- Carries the tiller of a walk-behind machine on top of its kingpin, and ends the steering at 80° either way.
- Datum: the kingpin's axis, x forward with the steering straight.
- A 70 mm steel hub on the kingpin has to be fixed in the part.
- Two 6 mm tiller cheeks stand on it from x = -65 to -194, with outer faces 114 mm apart. A gas spring's bracket stands behind them, its foot reaching x = -227.
- Two fixed posts, 30 mm in diameter, stand at x = 56.5, y = ±94.4. The part must meet one of them at each end of the steering.
- The driver pushes with up to 200 N, sideways or down, about 1.0 m behind the kingpin.
- Outdoor use. Yearly need: 200.

The posts fix the width. At 80° a post's centre lies 72 mm from the part's centreline. Less its 15 mm radius that leaves 57 mm, so the plate is 114 mm wide and its straight edges are the stop faces. The tiller cheeks then stand flush with them.

A push of 200 N at 1.0 m meets the post 83 mm from the kingpin, with 2.4 kN, which a plain plate edge takes.

Pressing down on the tiller bends the plate at the hub with about 190 N m. At 12 mm thick that gives 190,000 / 2,736 = 70 MPa; 6 mm would see four times as much.

The front is rounded at 56 mm, so it swings well inside the posts. The tail runs to 235 mm, 8 mm past the spring bracket, for its weld. The hub's hole is 70.3 mm. S355 plate, laser-cut and tumbled, needs no machining, because the hub carries the fits.

CAD program (CadQuery, mm):

```python
"""Steering plate."""

import cadquery as cq

STEER_HUB_D = 70
STEER_Y = 57
STEER_T = 12
STEER_L = 235

WELD_PLAY = 0.3  # of a tube or bar in the cut hole that it is welded into

result = (
    cq.Workplane("XY")
    .moveTo((STEER_Y - STEER_L) / 2, 0)
    .rect(STEER_L + STEER_Y, 2 * STEER_Y)
    .extrude(STEER_T)
    .edges("|Z and >X")
    .fillet(STEER_Y - 1)
    .edges("|Z and <X")
    .fillet(6)
    .faces(">Z")
    .workplane(origin=(0, 0, 0))
    .hole(STEER_HUB_D + WELD_PLAY)
)
```
